A toy quadcopter's rotor turns at up to 4,900 rpm while its small motor runs six times as fast. The gear on the rotor shaft makes that reduction. It sits on the shaft's 7 mm head, whose top is the datum, and is keyed by a hexagon 5 mm across flats that rises 5 mm to the lower bearing, which it must not touch. The motor's brass pinion has 11 teeth, module 0.5, 20° pressure angle, profile shift +0.3, and spans -1 to +4 mm at 19.25 mm from the shaft's axis. Housing walls leave a radius of 17.8 mm. Peak torque is 0.045 N·m. The drive is open to dust and gets no regular grease. Plan for 200,000 a year.

Six to one on an 11-tooth pinion means 66 teeth. Acetal runs on brass with little wear and needs no regular grease, and moulding gives finished teeth.

The pinion's shift of +0.3, made to reduce undercut, is answered by -0.3 here, which keeps the 19.25 mm centres. The gear is 33.7 mm across its tips. Its 3 mm face lies within the pinion's 5 mm, so small height errors do no harm. Tooth force is 0.045 / 0.0165 = 2.7 N, about 4.5 MPa at the root.

A 1.6 mm web with six windows joins rim and hub and saves mass. The hub is 9 mm across and 4.5 mm high, which gives the hexagon a long grip and stops 0.5 mm short of the bearing. The bore is 0.06 mm tight, so the gear stays put without a fastener.

All teeth lie in one mould half, so no parting line crosses them.

The part in CadQuery (millimetres):

```python
"""Main gear. Heights are the aircraft's, from the ground: the top of the shaft's head, the datum, lies at z = 123."""

import math
import cadquery as cq

CORE_DRAFT = 0.6  # ribs, bosses and bores
MODULE = 0.5
GEAR_TEETH = 66
SHIFT = 0.3
BACKLASH = 0.07
BEARING_LEVELS = [128, 152]
GEAR_FOOT, GEAR_WIDTH, GEAR_HUB, GEAR_RIM, GEAR_SPOKES = 123, 3, 9, 14, 6
SHAFT_FOOT = 121.5
SHAFT_HEXAGON = 5


def tan(degrees):
    return math.tan(math.radians(degrees))


def peg(d, root, tip, draft=CORE_DRAFT):
    """A round boss or core pin, d across at z = tip and thicker toward z = root."""
    length = abs(tip - root)
    return cq.Solid.makeCone(
        d / 2 + length * tan(draft), d / 2, length, cq.Vector(0, 0, root), cq.Vector(0, 0, math.copysign(1, tip - root))
    )


def toothed(teeth, shift, z):
    """The outline of an involute spur wheel, 20 degrees, with a tooth on +x."""
    pitch = MODULE * teeth / 2
    base = pitch * math.cos(math.radians(20))
    tip, root = pitch + MODULE * (1 + shift), pitch - MODULE * (1.25 - shift)

    def involute(r):
        a = math.acos(min(base / r, 1))
        return math.tan(a) - a

    def half(r):
        return (MODULE * (math.pi / 2 + 2 * shift * tan(20)) - BACKLASH) / (2 * pitch) + involute(pitch) - involute(r)

    def polar(r, a):
        return (r * math.cos(a), r * math.sin(a))

    radii, step = [root, (root + 2 * tip) / 3 - 0.1, tip], 2 * math.pi / teeth
    wheel = cq.Workplane("XY", origin=(0, 0, z)).moveTo(*polar(root, -half(root)))
    for k in range(teeth):
        rising = [polar(r, k * step - half(r)) for r in radii]
        falling = [polar(r, k * step + half(r)) for r in radii[::-1]]
        wheel = (
            wheel.threePointArc(rising[1], rising[2])
            .lineTo(*falling[0])
            .threePointArc(falling[1], falling[2])
            .lineTo(*polar(root, (k + 1) * step - half(root)))
        )
    return wheel.close()


def make_main_gear():
    top, web = GEAR_FOOT + GEAR_WIDTH, GEAR_FOOT + 1.6
    gear = (
        toothed(GEAR_TEETH, -SHIFT, GEAR_FOOT)
        .extrude(GEAR_WIDTH)
        .cut(peg(2 * GEAR_RIM, top + 1, web, draft=2))
        .union(peg(GEAR_HUB, GEAR_FOOT, BEARING_LEVELS[0] - 0.5))
    )

    window = (
        cq.Sketch()
        .polygon([(6, -2), (11.6, -5.2), (13, 0), (11.6, 5.2), (6, 2), (6, -2)])
        .vertices()
        .fillet(0.8)
    )
    opening = cq.Workplane("XY", origin=(0, 0, GEAR_FOOT - 1)).placeSketch(window).extrude(GEAR_WIDTH + 1)
    for k in range(GEAR_SPOKES):
        gear = gear.cut(opening.rotate((0, 0, 0), (0, 0, 1), 360 * k / GEAR_SPOKES))

    hexagon = (
        cq.Workplane("XY", origin=(0, 0, SHAFT_FOOT))
        .polygon(6, (SHAFT_HEXAGON - 0.06) / math.cos(math.radians(30)))
        .extrude(8)
    )
    gear = gear.cut(hexagon)
    r = SHAFT_HEXAGON / 2 + 0.5
    return gear.edges(cq.selectors.BoxSelector((-r, -r, GEAR_FOOT - 0.1), (r, r, GEAR_FOOT + 0.1))).chamfer(0.3)


result = make_main_gear()
```
